The wire feeder of a welding robot is live at welding voltage, about 100 V, while the steel bracket below it is earthed. A part is needed to stand between them.

Origin: middle of the feeder's four screws, on top of the bracket; x forward, y left, z up, mm.
- Feeder: foot at z 45, covering x −38 to 60 and y −36 to 36, with M6 threads at (±28, ±24)
- The screws come up through the bracket at the same places and are tightened to 6 N m. They are as live as the feeder; insulating bushes, which end 0.5 below the bracket's top, keep them off the steel
- Bracket screws' heads stand beyond y −52 and 88
- Load: 200 N in any direction at the wire's height, z 96
- Warm metal dust and spatter; it must not creep under the screws
- 600 a year

The part is a spacer that insulates and stays hard under clamped screws. Phenolic laminate does both; a softer plastic would creep and let the screws go loose. It comes in thick strip, so I saw a plain block, 116 × 76 × 45, and drill it in a jig. No mould is needed.

The height is the feeder's. In plan the block stands 2 mm beyond the foot at the front and sides and 16 behind, so the foot bears fully. It stays 14 mm clear of the nearest bracket screws. On the block's sides, dust has to bridge 45 mm of height before current can leak there.

Each M6 at 6 N m pulls about 6 / (0.2 × 0.006) = 5 kN. Four of them press the block under the foot with 20,000 / 6,900 = 2.9 MPa, which is little. A side load of 200 N at z 96 tips the feeder with 19 N m, or 200 N a screw. The holes are 6.6 mm and go straight through.

CAD program (CadQuery, mm):

```python
"""Feeder insulator. The brief's origin lies at (-66, -8, 4) here; the axes run the same way."""

import cadquery as cq

METRIC = {6: (1, 6.6, 10, 5)}


def clear(d):
    return METRIC[d][1]


BRACKET_T = 4
FEEDER_SCREWS = [(-66 + u, -8 + v) for u, v in ((-28, -24), (28, -24), (28, 24), (-28, 24))]
INSULATOR, INSULATOR_TOP = [(-120, -46), (-4, -46), (-4, 30), (-120, 30)], BRACKET_T + 45  # keeps the welding current off the arm

insulator = (
    cq.Workplane("XY", origin=(0, 0, BRACKET_T))
    .polyline(INSULATOR)
    .close()
    .extrude(INSULATOR_TOP - BRACKET_T)
)

# screw holes
insulator = (
    insulator.faces(">Z")
    .workplane(origin=(0, 0, INSULATOR_TOP))
    .pushPoints(FEEDER_SCREWS)
    .hole(clear(6))
)

result = insulator
```
